Three of these hold the robot's base at a fixed distance under its roof plate: 70 mm from face to face. An M16 screw runs through each, from the steel plate above into the aluminium base below, on a 320 mm circle. Tightened, it clamps with about 50 kN.

While the robot works, its sideways jerks add or take off some 600 N at a spacer. The base must hang level, so the three have to match in length, and the soft base must not be dented. Around each screw there is free room to 35 mm radius. The hall is dry. Yearly need: 90.

The clamping force governs, not the robot: 600 N hardly changes 50 kN, so the joint stays shut. What matters is pressure on the aluminium base.

I turn the spacer from 50 mm 6061 bar, faced at both ends to 70 mm, with a 17.5 mm clearance hole for the M16. A 1 mm chamfer leaves end faces of 48 mm. Their area is π/4 × (48² − 17.5²) = 1,570 mm², so the pressure is 32 MPa, well below the alloy's yield of about 240. The chamfer also keeps a burr or nick at the rim from tilting the face.

Facing on a lathe makes the ends square to the bore and lets a batch of three be matched in length, which sawn tube wouldn't give. Aluminium needs no paint in a dry hall.

The model, in OpenSCAD:

```openscad
// Robot spacer.

$fn = 96;
eps = 0.01;

CLEAR_16 = 17.5;

HEIGHT = 2200;
POST = 90;
HEADER = HEIGHT - POST;
ROBOT_PLATE_T = 20;
ROBOT_PLATE_Z = HEADER - ROBOT_PLATE_T;
SHOULDER_Z = 1910;
DECK_Z = 85;
DECK_T = 25;
SPACER_D = 50;
SPACER_H = ROBOT_PLATE_Z - SHOULDER_Z - DECK_Z - DECK_T;
CHAMFER = 1;

module chamfered_cylinder(d, h, c) {
    rotate_extrude()
        polygon([
            [0, 0],
            [d / 2 - c, 0],
            [d / 2, c],
            [d / 2, h - c],
            [d / 2 - c, h],
            [0, h]
        ]);
}

difference() {
    chamfered_cylinder(SPACER_D, SPACER_H, CHAMFER);
    translate([0, 0, -eps])
        cylinder(d = CLEAR_16, h = SPACER_H + 2 * eps);
}
```
